- Joins motor rotor, brake and reducer input in a hollow actuator that turns a camera head. 80 a year.
- Datum: the seat of the reducer's flange; minus is toward the motor.
- Reducer input: 42 mm across, end face at -33.5, 29 mm bore, three M3 threads on a 35.5 mm circle.
- Motor rotor: 51 mm bore, from -51.5 to -34.5, with a 0.6 mm air gap to the stator.
- Ball bearing 50 x 65 x 7 at -67 to -60.
- Brake hub: 48 mm bore, from -82 to -68.
- A cable tube, 28 mm across, stands in the middle and turns at another speed.
- 4.5 N m peak, 1,000 rpm. Dry and enclosed.

The motor's air gap is only 0.6 mm, so the rotor must run true to both its supports: the reducer's input and the ball bearing. Rotor seat, bearing journal and brake seat are therefore turned in one chucking, from C45 steel. The socket for the reducer faces the other way; it is turned in a second chucking, in soft jaws bored to grip the rotor seat, and must run true to that seat within 0.02 mm.

The diameters step down away from the reducer, 50.97, 50.01 and 47.97 mm, so each part goes on from the free end, the bearing with a light press of 0.01 mm. A 4 mm collar stops the rotor at -34.5. Rotor and brake hub are bonded in their small clearances.

A 3 mm deep socket centres the shaft on the reducer. Three M3 screws pass through a 6 mm web; each carries 4.5 / (3 x 0.01775) = 85 N, which friction under the clamped face can take. Their heads fit inside the 43 mm bore. The web's own 29 mm bore is the tightest place, with 0.5 mm round the cable tube. The shaft's tube is thinnest under the brake, 2.5 mm; in the web, 1.55 mm is left between the screw holes and the bore.

CAD program (CadQuery, mm):

```python
"""Rotor shaft."""

import cadquery as cq

CLEAR = {3: 3.4, 4: 4.5, 5: 5.5, 6: 6.6, 8: 9, 10: 11, 12: 13.5, 16: 17.5}
WAVE_IN_D = 42
WAVE_IN_Z = -33.5
WAVE_IN_PCD = 35.5
WAVE_BORE = 29
STACK = 13
STACK_Z = -49.5
ROTOR_BORE = 51
BARREL_END = -58
END_PLATE_T = 10
THIN_BEARING = (50, 65, 7)
HOLD_BRAKE_L = 18
HOLD_BRAKE_BORE = 48

BRAKE_Z = BARREL_END - END_PLATE_T
ENCODER_Z = BRAKE_Z - HOLD_BRAKE_L
THIN_JOURNAL = THIN_BEARING[0] + 0.01  # k5; the outer rings float in their seats


def make_rotor_shaft():
    seat, journal, hub = ROTOR_BORE / 2 - 0.015, THIN_JOURNAL / 2, HOLD_BRAKE_BORE / 2 - 0.015
    end, collar = ENCODER_Z + 2, STACK_Z + STACK + 2
    recess, top = WAVE_IN_D / 2 + 0.01, WAVE_IN_Z + 3

    # Half the section, as (radius, z)
    shaft = (
        cq.Workplane("XZ")
        .polyline([
            (recess, top - 0.4), (recess + 0.4, top),
            (seat + 2.5, top), (seat + 2.5, collar),
            (seat, collar), (seat, BARREL_END - 2),
            (journal, BARREL_END - 2), (journal, BRAKE_Z + 0.4), (journal - 0.4, BRAKE_Z),
            (hub, BRAKE_Z), (hub, end + 0.5), (hub - 0.5, end),
            (21.5, end), (21.5, WAVE_IN_Z - 6),
            (WAVE_BORE / 2, WAVE_IN_Z - 6), (WAVE_BORE / 2, WAVE_IN_Z),
            (recess, WAVE_IN_Z),
        ])
        .close()
        .revolve(360, (0, 0, 0), (0, 1, 0))
    )
    screws = (
        cq.Workplane("XY", origin=(0, 0, WAVE_IN_Z))
        .polarArray(WAVE_IN_PCD / 2, 0, 360, 3)
        .circle(CLEAR[3] / 2)
        .extrude(-6)
    )
    return shaft.cut(screws)


result = make_rotor_shaft()
```
